- Job: inside the hull of a 6 m uncrewed boat, it takes the pull of the bolts that hold a fixed stern fin underneath.
- Datum: the middle of the fin's root, on the flat inner face of the hull bottom.
- Bolts: two M10 x 60, upright, on the fore-and-aft line at 105 mm ahead and 105 mm astern. They come up from outside through 16 mm of fin flange, which bears about 40 mm to each side, and the hull.
- Hull: ASA, 18 mm thick, locally up to 28 mm. The plate is glued to its inner face.
- Load: 240 N of lift at 5 knots, 0.2 m outboard; tripled for waves, 144 N·m of tilt about the bolt line.
- Service: a fin must be changed from outside, with nobody reaching in.
- Environment: salt bilge water.
- Needed: 20 a year.

Nobody can hold a nut inside, so the plate itself carries the threads: two tapped M10 holes 210 mm apart. The glue under it keeps the holes in line while both bolts are out. At 12.7 mm thick it gives 1.27 diameters of thread. A 60 mm bolt still passes right through it where the hull is 28 mm thick: 60 - 16 - 28 = 16 mm.

Both bolts lie on one line, so a tilting fin pries about its flange's edge, 40 mm away: 144 N·m becomes 3.6 kN, or 1.8 kN a bolt. The plate is as wide as the flange bears, 80 mm, and over 80 x 238 mm it presses the ASA with about 0.2 MPa.

The ends run 14 mm past the hole centres, and the corners have a 12 mm radius. It is laser cut from 6061-T6 plate, tapped, and anodised against the bilge water. A flat outline needs no tooling for 20 pieces.

The part in FreeCAD (millimetres):

```python
"""Fin backing."""

import FreeCAD as App
import Part
from FreeCAD import Vector

BACKING_T = 12.7
FIN_BOLTS = (0, 210)
HULL_BACKING_RIM = 14
HULL_BACKING_WIDTH = 80


def grid(across, along):
    return list(dict.fromkeys((a * across / 2, b * along / 2) for a in (-1, 1) for b in (-1, 1)))


def plate(width, length, thickness, holes, d, corner=6):
    part = Part.makeBox(width, length, thickness, Vector(-width / 2, -length / 2, 0))
    uprights = [e for e in part.Edges if abs(e.tangentAt(e.FirstParameter).z) > 0.9]
    part = part.makeFillet(corner, uprights)
    return part.cut([Part.makeCylinder(d / 2, thickness + 2, Vector(x, y, -1)) for x, y in holes])


bolts = FIN_BOLTS
d = 10

result = plate(max(bolts[0] + 2 * HULL_BACKING_RIM, HULL_BACKING_WIDTH), bolts[1] + 2 * HULL_BACKING_RIM, BACKING_T, grid(*bolts), d, 12)
Part.show(result)
```
